Two brush halves turn independently on one line across the end of a pool cleaner. Something must hold the short axle between them.

From the axle's axis and the middle plane between the halves:
- Axle: a fixed stainless pin, 6 mm across and 30 mm long, centred, with a knurl in its middle for the support to grip.
- End discs of the brushes: 70 mm across, their faces 4.3 mm to each side of the middle plane.
- Brush blades sweep a radius of 43 mm.
- Chassis face: 48 mm behind the axis, with holes for 3.9 mm screws 20 mm above and below it.
- Load: the machine stood on this brush line, half of its 103 N on the axle, in any direction square to it.
- 60,000 a year, under water.

The arm must pass through an 8.6 mm gap between two turning discs, so it is a flat web with its depth in the direction of the load. Acetal suits: it is tough, and a disc that touches it slides.

The web is 3.2 mm thick and tapers from 30 mm deep at the foot to 11 mm at the axle. With 50 N across its end the stress stays near 5 N/mm² over most of its length, so little material is idle. The hub is 13 mm across and 7.8 mm long, which leaves 0.4 mm to each disc. Its 5.96 mm bore grips the pin.

The foot is 3 mm thick and lies 45 to 48 mm behind the axis, 2 mm clear of the blades. It takes both screws. The part is injection moulded, parted in its middle plane, with one slide for the screw holes.

The part in CadQuery (millimetres):

```python
"""Roller support, drawn on its side: the axle's axis is z, the chassis lies toward -x, and y is vertical."""

import cadquery as cq

DRAFT = 1.0
FINE = 0.6
CLEAR = 4.4
BRUSH_X = 171
AXLE_D = 6
EAR_PITCH = 20
MOUNT_X = 123

reach = BRUSH_X - MOUNT_X

web = (
    cq.Workplane("XY")
    .polyline([
        (-reach, -EAR_PITCH + 5),
        (-reach + 3, -EAR_PITCH + 5),
        (2, -5.5),
        (2, 5.5),
        (-reach + 3, EAR_PITCH - 5),
        (-reach, EAR_PITCH - 5),
    ])
    .close()
    .extrude(1.6, both=True)
)
boss = cq.Workplane("XY").circle(13 / 2).extrude(3.9, both=True, taper=DRAFT)
flange = (
    cq.Workplane("XY")
    .center(-reach + 1.5, 0)
    .rect(3, 2 * (EAR_PITCH + 4.5))
    .extrude(4, both=True, taper=FINE)
)

axle = cq.Workplane("XY").circle((AXLE_D - 0.04) / 2).extrude(5, both=True)
screws = (
    cq.Workplane("YZ", origin=(-reach - 1, 0, 0))
    .pushPoints([(EAR_PITCH, 0), (-EAR_PITCH, 0)])
    .circle(CLEAR / 2)
    .extrude(5)
)

support = web.union(boss).union(flange).cut(axle).cut(screws)

result = support
```
